Two keys in the belly of a camera drone need something between the finger and the switches. The power key must not be pressed when the craft is gripped or set down; the mode key should be found by feel.

Measure from the centre of the mode key's hole, x toward the power key, z inward from the key panel's outer face. The panel is 1.1 thick. The mode hole is 4.4 across. The power hole, at x 8.6, is an oval of 9.4 x 5.8, long in x. A circuit board faces the panel at z 4.6, and its two switches, centred on the holes, reach out to z 3.1. There is room from x -5 to 16.5 and y -4.3 to 4.6. The part goes in before the board, which is then screwed down. Expect dust and short grass outside. We build 50,000 a year.

One piece of silicone can serve both keys, return them by its own spring and cover the holes against dust. It is pressed in a rubber mould.

A mat of 19.6 x 8.2 mm and 0.6 mm thick lies on the panel's inside. From it the keys reach out through their holes with 0.2 mm clear all round. The mode key is 4 mm across and stands 0.4 mm proud of the panel, so a finger finds it. The power key, 9 x 5.4 mm, ends 0.4 mm below the panel's face, so a flat surface can't press it. Both have 0.3 mm rounded rims.

Behind each key a pip 1.8 mm across stops 0.2 mm short of its switch, so the board doesn't hold the switch pressed. Four pillars, 1.4 mm across, reach the board near the mat's corners. When the board is screwed down they hold the mat in place, and it needs no fastening of its own.

CAD program (build123d, mm):

```python
"""Keypad. The brief's datum, the centre of the mode key's hole on the panel's outer face, is at (0.8, -8.8, 4.2) here; the axes run the same way, z inward."""

import math
from build123d import *

SKIN = 0.9  # the hull's sides, roof and belly: thin, for a take-off mass under 250 g
BELLY_Z = 3
FLUTE_DEEP = 1.4
FLOOR_Z = BELLY_Z + FLUTE_DEEP + SKIN
PANEL_Y = -8.8
PANEL_DEEP = 1.2
KEY_RISE = 0.4
MODE_KEY_X = 0.8
MODE_KEY_D = 4
POWER_KEY_X = 9.4
POWER_KEY = (9, 5.4)
SWITCH_H = 1.5
BELLY_BOARD_Z = 8.8


def tan(angle):
    return math.tan(math.radians(angle))


def laid(solid, start, end, along):
    """A solid that stands on z = 0, laid from start toward end along an axis. Across x it reads (y, z), across y (x, z)."""
    plane, way = {"x": (Plane.YZ, 1), "y": (Plane.XZ, -1), "z": (Plane.XY, 1)}[along]
    return (solid if (end - start) * way > 0 else solid.mirror(Plane.XY)).moved(Location(plane.offset(start * way)))


def rod(at, d, start, end, draft=0, along="z"):
    """A round of diameter d at start, narrowing toward end."""
    length = abs(end - start)
    solid = Solid.make_cone(d / 2, d / 2 - length * tan(draft), length) if draft else Solid.make_cylinder(d / 2, length)
    return laid(solid.moved(Pos(*at)), start, end, along)


panel, switch = BELLY_Z + PANEL_DEEP, BELLY_BOARD_Z - SWITCH_H - 0.2
with BuildPart() as keypad:
    with BuildSketch(Plane.XY.offset(FLOOR_Z)):
        with Locations((6.2, PANEL_Y)):
            RectangleRounded(19.6, 8.2, 1)
    extrude(amount=0.6)
    with BuildSketch(Plane.XY.offset(FLOOR_Z)):
        with Locations((MODE_KEY_X, PANEL_Y)):
            Circle(MODE_KEY_D / 2)
    extrude(amount=panel - KEY_RISE - FLOOR_Z)
    with BuildSketch(Plane.XY.offset(FLOOR_Z)):  # the power key lies sunk in its window
        with Locations((POWER_KEY_X, PANEL_Y)):
            SlotOverall(*POWER_KEY)
    extrude(amount=panel + KEY_RISE - FLOOR_Z)
    fillet(keypad.edges().filter_by_position(Axis.Z, BELLY_Z, panel + KEY_RISE + 0.1).filter_by(Plane.XY), 0.3)
    # Pips that end 0.2 short of the switches, and pillars on which the board holds it down
    add([*[rod((x, PANEL_Y), 1.8, FLOOR_Z, switch) for x in (MODE_KEY_X, POWER_KEY_X)],
         *[rod((x, PANEL_Y + y), 1.4, FLOOR_Z, BELLY_BOARD_Z) for x in (-2.7, 14.1) for y in (-3.2, 3.2)]])

result = keypad.part
```
